Shade a mower's stereo camera from sun and rain, and hold it. Measure x from the centreline, y rearward from the front axle and z from the ground. The camera, 90 mm wide, 18 deep and 22 high, looks forward; its front is at y −45 and its lenses, at x ±31, z 204.5, stand out from it to y −50.8. It hangs on a metal bracket whose upper face, at z 215, meets this part at (±25, −12). Below lies the mower's shell, which climbs on both sides of the camera from about z 180 at y −70 to z 227 at y 55. An opening in it, 126 × 42 mm about y −13, must be covered. The shell offers two screw places at (±60, 21), seat z 210. The camera weighs 55 g and must not shift when the mower bumps into things. Outdoors all season; 20,000 a year.

Camera and shade share one part, so the lenses cannot end up behind a crooked edge. PC-ABS is stiff and tough enough to keep the camera's aim after a knock, and the faceted form is injection moulded. It must be a dark, UV-stabilised grade: sunlight makes plain PC-ABS brittle.

It is a hollow cap with walls of about 2.2 mm, open below and in front. The front opening is cut at a slant: its top reaches further forward than its foot, so drips fall ahead of the lenses. The roof's edge stands nearly 19 mm ahead of them and 18 mm above their middle, which keeps off sun from ahead above 45°; an edge only 6 mm ahead would do so only above about 72°. The opening's foot stays back at y −44, so the sides don't narrow the camera's view.

The lower edge follows the shell's curve at a distance of 0.3 mm, so the cap rests on its screw places and does not rock on the skin.

Four bosses of 6.4 mm hang from the roof. Two go down to the shell at z 210, two stop at z 215 for the camera's bracket. All have screw holes of 2.3 mm, and all are reached from below, so none shows outside. The holes are cored almost up to the roof: 14 deep in the two bosses that go down to the shell, 10 in the bracket's. The screws need only 8.5, but that would leave nearly 6 mm of each long boss solid under the roof, and a sink mark on top.

The model, in FreeCAD:

```python
"""Camera hood."""

import math
import FreeCAD as App
import Part
from FreeCAD import Vector


def tan(degrees):
    return math.tan(math.radians(degrees))


def both(half):
    """A symmetric outline from its right half."""
    return [*half, *((-x, y) for x, y in half[::-1])]


SKIN_ROWS = [
    ((-167, 116), (66, -164, 117), (74, -163, 117), (172, -149, 130), (193, -136, 149), (226, -127, 84)),
    ((-138, 138), (73, -136, 137), (82, -135, 136), (181, -121, 148), (196, -126, 168), (226, -123, 130)),
    ((-105, 159), (81, -105, 158), (90, -105, 152), (166, -92, 158), (196, -109, 188), (225, -110, 168)),
    ((-70, 181), (88, -70, 180), (97, -70, 167), (140, -58, 169), (195, -85, 209), (225, -82, 202)),
    ((-32, 202), (93, -32, 199), (106, -32, 186), (136, -22, 187), (194, -54, 227), (224, -48, 222)),
    ((10, 218), (97, 10, 215), (114, 10, 205), (134, 16, 208), (193, -18, 238), (223, -14, 231)),
    ((55, 229), (100, 55, 226), (120, 55, 219), (140, 56, 223), (192, 20, 240), (223, 20, 231)),
    ((102, 235), (102, 102, 231), (123, 102, 223), (150, 96, 222), (193, 60, 229), (224, 57, 219)),
    ((152, 239), (103, 152, 234), (124, 152, 224), (158, 140, 212), (197, 100, 203), (224, 96, 190)),
    ((205, 243), (103, 205, 237), (123, 205, 225), (162, 192, 203), (205, 146, 172), (224, 142, 156)),
    ((262, 246), (102, 262, 239), (121, 262, 228), (164, 256, 198), (210, 220, 156), (223, 220, 139)),
    ((322, 248), (99, 322, 240), (118, 322, 229), (162, 320, 196), (207, 305, 152), (219, 305, 136)),
    ((388, 246), (92, 388, 238), (111, 388, 228), (156, 388, 196), (196, 386, 150), (208, 388, 134)),
    ((455, 239), (80, 455, 232), (98, 455, 222), (139, 455, 193), (175, 456, 149), (187, 460, 133)),
    ((512, 218), (66, 508, 212), (82, 506, 204), (116, 503, 182), (147, 502, 148), (157, 510, 132)),
    ((546, 168), (52, 543, 166), (64, 541, 164), (94, 535, 158), (117, 526, 147), (125, 537, 131)),  # the tail
]
NOSE_SHOULDER = ((-179, 84), (70, -176, 84), (79, -175, 84), (184, -153, 84), (226, -127, 84))
TAIL_SHOULDER = ((553, 140), (55, 551, 138), (68, 549, 137), (100, 544, 134), (125, 537, 131))
SKIN_FOOT, SKIRT_LEAN = 30, 0.04  # the skin runs down to this height, and leans out as it falls
HOOD_ROWS = [(-75, 44.5, 221.5, 222.75, 0.494), (60, 85, 226, 234, 0.8)]  # (y, half width, edge, crown, lean of the side)
HOOD_PLAN = [(76, -85), (84, 24), (78, 41), (60, 57)]
HOOD_WALL, HOOD_SCREWS, HOOD_PAD = 2.2, [(-60, 21), (60, 21)], 210
BRACKET_Z = 215
BRACKET_SCREWS = [(-25, -12), (25, -12)]
SMALL_PILOT = 2.3


def outline(points, r, inset, z):
    """A closed counter-clockwise outline with round corners, drawn in by inset."""
    bends = []
    for k, point in enumerate(points):
        before, here, after = (Vector(p[0], p[1], z) for p in (points[k - 1], point, points[(k + 1) % len(points)]))
        come, go = (here - before).normalize(), (after - here).normalize()
        turn = math.atan2(come.cross(go).z, come.dot(go))
        inward = Vector(-come.y - go.y, come.x + go.x, 0).normalize()
        here = here + inward * (inset / math.cos(turn / 2))
        radius = max(r - inset, 0.3)
        run = radius * math.tan(turn / 2)
        bends.append((here - come * run, here + inward * (radius * (1 / math.cos(turn / 2) - 1)), here + go * run))
    edges = []
    for (start, middle, end), following in zip(bends, bends[1:] + bends[:1]):
        edges.append(Part.Arc(start, middle, end).toShape())
        edges.append(Part.makeLine(end, following[0]))
    return Part.Wire(edges)


def post(x, y, d, root, tip, draft=0.7):
    """A round boss or bore of diameter d at its tip, wider toward its root by the draft."""
    high = abs(tip - root)
    return Part.makeCone(d / 2 + high * tan(draft), d / 2, high, Vector(x, y, root), Vector(0, 0, tip - root))


def pilot(x, y, d, mouth, end):
    """The drafted hole for a thread-forming screw, of diameter d at its mouth."""
    return post(x, y, d - 2 * abs(end - mouth) * tan(0.7), mouth, end)


def blend(a, b, share):
    return a + (b - a) * share


def across(row):
    """The control points of one row, from the left ridge over the spine to the right ridge."""
    (y, z), *rest = row[:5]
    edge, foot, valley, ridge = (Vector(*p) for p in rest)
    crown = Vector(edge.x * 0.4, blend(edge.y, y, 1.33), blend(edge.z, z, 1.33))
    right = [crown, edge, foot, blend(foot, valley, 0.7), valley, blend(valley, ridge, 0.2), ridge]
    return [Vector(-p.x, p.y, p.z) for p in right[::-1]] + right


def skirt(shoulder, way):
    """Where the skirt that hangs from a shoulder point ends."""
    return Vector(shoulder.x, shoulder.y, SKIN_FOOT) + way.normalize() * (SKIRT_LEAN * (shoulder.z - SKIN_FOOT))


def skin_net():
    """The rows with one more between each two, and the bands that close nose and tail."""
    keys = []
    for k, row in enumerate(SKIN_ROWS):
        shoulder = Vector(*row[5])
        base = skirt(shoulder, Vector(1, -1 if k == 0 else max(0, k - 12) * 0.6, 0))
        keys.append([Vector(-p.x, p.y, p.z) for p in (base, shoulder)] + across(row) + [shoulder, base])
    keys = [[a * 3 - b * 3 + c for a, b, c in zip(*keys[:3])], *keys, [a * 3 - b * 3 + c for a, b, c in zip(*keys[:-4:-1])]]
    rows = []
    for a, b, c, d in zip(keys, keys[1:], keys[2:], keys[3:]):
        rows += [b, [((q + r) * 9 - p - s) * (1 / 16) for p, q, r, s in zip(a, b, c, d)]]
    rows.append(keys[-2])
    ends = []
    for row, line, way in ((rows[0], NOSE_SHOULDER, -1), (rows[-1], TAIL_SHOULDER, 1)):
        shoulder = [row[1], *across(line)[1:-1], row[-2]]
        base = [row[0], *(skirt(p, Vector(p.x / 250, way, 0)) for p in shoulder[1:-1]), row[-1]]
        ends.append([row[2:-2], shoulder, base])
    return ends[0][::-1], rows, ends[1]


def skin_normals(net):
    """For each point of the net, the step that moves all faces round it one millimetre inward."""
    normals = {}
    for grid in net:
        for front, back in zip(grid, grid[1:]):
            for a, b, c, d in zip(front, front[1:], back[1:], back):
                for corner, after, before in ((a, b, d), (b, c, a), (c, d, b), (d, a, c)):
                    normals.setdefault(id(corner), []).append((before - corner).cross(after - corner).normalize())
    steps = {}
    for point, around in normals.items():
        step = sum(around, Vector()).normalize()
        for _ in range(12):
            step = step + sum((n * (1 - n.dot(step)) for n in around), Vector()) * (1 / len(around))
        steps[point] = step
    return steps


def skin_edges(points):
    """One curve for each strip of the skin."""
    def line(k):
        return Part.makeLine(points[k], points[k + 1])

    def flank(five):
        curve = Part.BSplineCurve()
        curve.buildFromPolesMultsKnots(five, [4, 1, 4], [0, 0.5, 1], False, 3)
        return curve.toShape()

    middle = Part.BezierCurve()
    middle.setPoles(points[7:11])
    return [line(0), line(1), flank(points[2:7]), line(6), middle.toShape(), line(10), flank(points[11:16]), line(15), line(16)]


def skin(depth=0.0):
    """The body under the middle strip of the skin, where the hood stands, or what lies that deep under its surface."""
    net = skin_net()
    normals = skin_normals(net)

    def sunk(point):
        moved = point + normals[id(point)] * depth
        return moved if point.z > SKIN_FOOT + 1 else Vector(moved.x, moved.y, SKIN_FOOT - depth)

    wires = [Part.Wire(skin_edges([sunk(p) for p in row])) for row in net[1]]
    shell = Part.makeLoft(wires, False, False, False, 8)
    strip = min(shell.Faces, key=lambda f: abs(f.CenterOfMass.x))
    return strip.extrude(Vector(0, 0, -100))


def hood_body(inset):
    wires = []
    for y, half, edge, crown, lean in HOOD_ROWS:
        half, edge, crown = half - 0.6 * inset, edge - inset, crown - inset
        foot = half + lean * (edge - 165)
        roof = Part.Arc(Vector(half, y, edge), Vector(0, y, crown), Vector(-half, y, edge)).toShape()
        sides = Part.makePolygon([Vector(-half, y, edge), Vector(-foot, y, 165), Vector(foot, y, 165), Vector(half, y, edge)])
        wires.append(Part.Wire([roof, *sides.Edges]))
    plan = [outline(both(HOOD_PLAN), 3, inset + (z - 226) * tan(4), z) for z in (160, 240)]
    return Part.makeLoft(wires, True, True).common(Part.makeLoft(plan, True, True))


def make_hood():
    bosses = [(x, y, HOOD_PAD, 14) for x, y in HOOD_SCREWS] + [(x, y, BRACKET_Z, 10) for x, y in BRACKET_SCREWS]  # the last is the hole's depth, almost up to the roof, against sink marks
    # the roof's edge keeps sun above 45 degrees off the lenses
    mouth = Part.makeBox(400, 400, 200, Vector(-200, -200, 0))
    mouth.Placement = App.Placement(Vector(0, -69, 222), App.Rotation(Vector(0, 0, 1), Vector(0, -27, -25)))

    hood = hood_body(0).cut(hood_body(HOOD_WALL))
    hood = hood.cut(mouth)
    hood = hood.cut(skin(-0.3))
    core = hood_body(1)
    hood = hood.fuse([post(x, y, 6.4, 240, z).common(core) for x, y, z, _ in bosses]).removeSplitter()
    return hood.cut([pilot(x, y, SMALL_PILOT, z, z + deep) for x, y, z, deep in bosses])


result = make_hood()
Part.show(result)
```
